This block closes the rear of a data jack and is where the installer ends eight wires. Measure from the centre of the housing's rear end, y rearward.

The housing there is 14.5 x 18.2 mm outside, with a room 12.2 x 15.6. Each 1.1 mm side wall has two windows, 3.7 high at z ±3.9, from y -4.5 to -2.5. A circuit board's rear face lies at y -3.9 and must be kept on its seat.

Eight flat terminals stand on the board at x ±1.55 and ±4.65, z ±6.1. They are 0.38 thick and 2.6 wide, narrowing over the last 5 mm to 1.8 at y 7.0. Their tips may spread 0.18 a side.

Wires, 1 mm over insulation, come as twisted pairs from between the rows and must stop with their centres at y 4.9. A single-wire 110 tool strikes with 150 N and trims them outside. A dust cap needs a hold. V-0, indoors; 2,000,000 a year.

Two rows of towers follow the terminals, with the cable between them. In each row, the two posts that part a pair are pointed, so they split the twist as the wire is laid over. The slot floor is at y 4.4, which stops a 1 mm wire with its centre at 4.9.

Only a lip 0.7 mm thick on the cable's side pinches the insulation, 0.7 mm wide at the mouth. Beyond it the slot opens to 1.1 mm for the tool and ends in a wider ledge for its knife.

Each terminal enters through a funnel into a pocket that tapers to 2.16 mm at the tips, which gives the 0.18 mm a side.

A 14 x 17.4 mm flange bears on the housing's end and takes the blow once the tool meets the slot's floor. Four lugs on side tabs snap into the windows. Four small pips crush by up to 0.05 mm on the board to take up play. Catches 3.4 mm wide above and below hold the cap.

I mould it in V-0 polycarbonate, which lets the tabs flex, with slides for the lugs.

The model, in FreeCAD:

```python
"""Terminal block. Origin: the middle of the flange's front face."""

import FreeCAD as App
import Part
from FreeCAD import Vector
from math import cos, radians, sin, tan

DRAFT = 0.5
SLOPE = tan(radians(DRAFT))
PLAY = 0.1  # a side, between mouldings
LENGTH = 23.5
EDGE_R = 0.3
WINDOW_Y = 20
WINDOW_L = 2
WINDOW_PITCH = 7.8
SEAT_Y = 18
REAR_W = 12.2
REAR_ROOM_H = 15.6
BOARD_T = 1.6
BOARD_W, BOARD_H = REAR_W - 2 * PLAY, REAR_ROOM_H - 2 * PLAY
TERMINAL_PITCH, ROW_PITCH = 3.1, 12.2
BLADE_W = 2.6
BLADE_TIP_W = 1.8
BLADE_L = 10.9
SLIT_L = 5
FLANGE_W, FLANGE_H, FLANGE_T = 14, 17.4, 1.5
TOWER_Y, TOWER_T, TOWER_TAPER, GUSSET_H, GUSSET_L = 8.4, 3.6, 0.15, 1.2, 1.6
CAP_CATCH_W, CAP_CATCH_H, CAP_CATCH_L = 3.4, 0.6, 1.5
LUG_H, LUG_LAND, LUG_OUT, LUG_PLAY, TAB_T, TAB_R = 3.2, 0.4, 0.55, 0.05, 1.05, 0.15
SKIRT_WALL, SKIRT_L, PIP, PIP_X, CRUSH = 1.1, LENGTH - SEAT_Y - BOARD_T, 0.2, 4.5, 0.05
WIRE_SLOT_W, WIRE_FLOOR, WIRE_LEAD, POINT_L, POINT_LAND = 1.1, 4.4, 0.4, 1, 0.5
PINCH_W, PINCH_T, ANVIL_W, ANVIL_OUT = 0.7, 0.7, 1.7, 1.3
POCKET_T, POCKET_L, FUNNEL, TINE_TRAVEL = 0.56, BLADE_L - SKIRT_L + PLAY / 2, 0.3, 0.18
TERMINAL_AT = [((k - 1.5) * TERMINAL_PITCH, row * ROW_PITCH / 2) for row in (1, -1) for k in range(4)]

ORIGIN, X_AXIS, Z_AXIS = Vector(0, 0, 0), Vector(1, 0, 0), Vector(0, 0, 1)


def both_sides(half):
    """The corners of an outline that is symmetric about x = 0."""
    return [*half, *[(-x, y) for x, y in reversed(half)]]


def make_prism(corners, along):
    """The polygon with these corners, extruded."""
    return Part.Face(Part.makePolygon([*corners, corners[0]])).extrude(along)


def make_bar(outline, width):
    """An outline of (y, z) corners, extruded to a width that is centred on x = 0."""
    return make_prism([Vector(-width / 2, y, z) for y, z in outline], Vector(width, 0, 0))


def make_pocket():
    """The room for one terminal: a funnel, a guide for the blade, then a taper that limits the tines' spread and ends over their tips."""
    mouth, fork = BLADE_W + PLAY, BLADE_L - SLIT_L - SKIRT_L
    fork_t = POCKET_T - 2 * fork * SLOPE
    outline = both_sides([(POCKET_T / 2 + FUNNEL, 0), (POCKET_T / 2, 2 * FUNNEL), (fork_t / 2, fork)])
    guide = make_bar([(y, z) for z, y in outline], mouth)
    sections = [
        Part.makePolygon([
            Vector(-w / 2, y, -t / 2), Vector(w / 2, y, -t / 2), Vector(w / 2, y, t / 2),
            Vector(-w / 2, y, t / 2), Vector(-w / 2, y, -t / 2)])
        for y, w, t in (
            (fork, mouth, fork_t),
            (POCKET_L, BLADE_TIP_W + 2 * TINE_TRAVEL, POCKET_T - 2 * POCKET_L * SLOPE))
    ]
    return guide.fuse(Part.makeLoft(sections, True, True))


def skirt_outline(depth, middle):
    """The skirt's rounded outline at a depth behind the flange; the draft comes off the corner radius."""
    r = EDGE_R - depth * SLOPE
    x, z = BOARD_W / 2 - EDGE_R, SKIRT_WALL / 2 - EDGE_R
    arcs = []
    for k, (cx, cz) in enumerate(((x, z), (-x, z), (-x, -z), (x, -z))):
        angles = [radians(90 * k + a) for a in (0, 45, 90)]
        arcs.append(Part.Arc(*[Vector(cx + r * cos(a), -depth, middle + cz + r * sin(a)) for a in angles]))
    edges = []
    for arc, following in zip(arcs, arcs[1:] + arcs[:1]):
        edges += [arc.toShape(), Part.LineSegment(arc.EndPoint, following.StartPoint).toShape()]
    return Part.Wire(edges)


inner, outer = (ROW_PITCH - TOWER_T) / 2, (ROW_PITCH + TOWER_T) / 2
tip = TOWER_Y + POINT_L
row = make_bar([
    (FLANGE_T, inner - GUSSET_H), (FLANGE_T + GUSSET_L, inner - TOWER_TAPER), (TOWER_Y - WIRE_LEAD, inner),
    (tip, inner + POINT_L), (tip, outer - POINT_L), (TOWER_Y - WIRE_LEAD, outer), (FLANGE_T, FLANGE_H / 2)],
    FLANGE_W)

# Five posts and four slots that pinch the insulation; two pointed posts split the pairs
near, far = TERMINAL_PITCH / 2, 1.5 * TERMINAL_PITCH
neck = TOWER_Y - WIRE_LEAD
floor, mouth = PINCH_W / 2 - (neck - WIRE_FLOOR) * SLOPE, PINCH_W / 2
outline = both_sides([
    (FLANGE_W / 2, FLANGE_T), (FLANGE_W / 2 - TOWER_TAPER, TOWER_Y), (far + mouth + WIRE_LEAD, TOWER_Y),
    (far + mouth, neck), (far + floor, WIRE_FLOOR), (far - floor, WIRE_FLOOR), (far - mouth, neck),
    (TERMINAL_PITCH + POINT_LAND / 2, tip), (TERMINAL_PITCH - POINT_LAND / 2, tip),
    (near + mouth, neck), (near + floor, WIRE_FLOOR), (near - floor, WIRE_FLOOR), (near - mouth, neck),
    (near - mouth - WIRE_LEAD, TOWER_Y)])
posts = make_prism([Vector(x, y, 0) for x, y in outline], Vector(0, 0, FLANGE_H))
row = row.common(posts)

# Only a lip on the cable's side pinches; beyond it each slot takes the tool, and ends in an anvil for its knife
spread = tip * SLOPE  # a side
for width, start in ((WIRE_SLOT_W, inner + PINCH_T), (ANVIL_W, ROW_PITCH / 2 + ANVIL_OUT)):
    end = start + TOWER_T
    slots = [
        Part.makeWedge(
            x - width / 2, WIRE_FLOOR, start, start - spread, x - width / 2 - spread,
            x + width / 2, WIRE_FLOOR + tip, end, end + spread, x + width / 2 + spread)
        for x, z in TERMINAL_AT if z > 0
    ]
    row = row.cut(slots)

# Catch for the dust cap
cap_catch = make_bar([
    (FLANGE_T, outer), (FLANGE_T + CAP_CATCH_L, outer), (FLANGE_T + LUG_LAND, FLANGE_H / 2 + CAP_CATCH_H),
    (FLANGE_T, FLANGE_H / 2 + CAP_CATCH_H)],
    CAP_CATCH_W)

# Skirt, with two pips that are crushed on the board and hold it on its seat
middle = (BOARD_H - SKIRT_WALL) / 2
skirt = Part.makeLoft([skirt_outline(0, middle), skirt_outline(SKIRT_L - PIP, middle)], True, True)
pips = [
    Part.makeCone(
        2 * PIP, 2 * PIP - (PIP + CRUSH) * tan(radians(30)), PIP + CRUSH,
        Vector(x, PIP - SKIRT_L, middle), Vector(0, -1, 0))
    for x in (-PIP_X, PIP_X)
]
row = row.multiFuse([cap_catch, skirt, *pips])

side, back = BOARD_W / 2, WINDOW_Y + WINDOW_L / 2 - LUG_PLAY - LENGTH
outline = [
    (side - TAB_T, 0), (side - TAB_T + SKIRT_L * SLOPE, PIP - SKIRT_L), (side, PIP - SKIRT_L),
    (side + LUG_OUT, back - LUG_LAND), (side + LUG_OUT, back), (side, back), (side, 0),
    (side + LUG_OUT, 0), (side, TAB_T / 2)]
lug = make_prism([Vector(x, y, (WINDOW_PITCH - LUG_H) / 2) for x, y in outline], Vector(0, 0, LUG_H))
root = Vector(side, 0, WINDOW_PITCH / 2)
lug = lug.makeFillet(TAB_R, [min(lug.Edges, key=lambda edge: edge.CenterOfMass.distanceToPoint(root))])
lug = Part.makeCompound([lug, lug.mirror(ORIGIN, X_AXIS)])

block = Part.makeBox(FLANGE_W, FLANGE_T, FLANGE_H, Vector(-FLANGE_W / 2, 0, -FLANGE_H / 2))
# Two rows, and four lugs on springy tabs
for part in (row, lug):
    block = block.multiFuse([part, part.mirror(ORIGIN, Z_AXIS)])
# Pockets for the terminals
pocket = make_pocket()
block = block.cut([pocket.translated(Vector(x, 0, z)) for x, z in TERMINAL_AT])

result = block.removeSplitter()
Part.show(result)
```
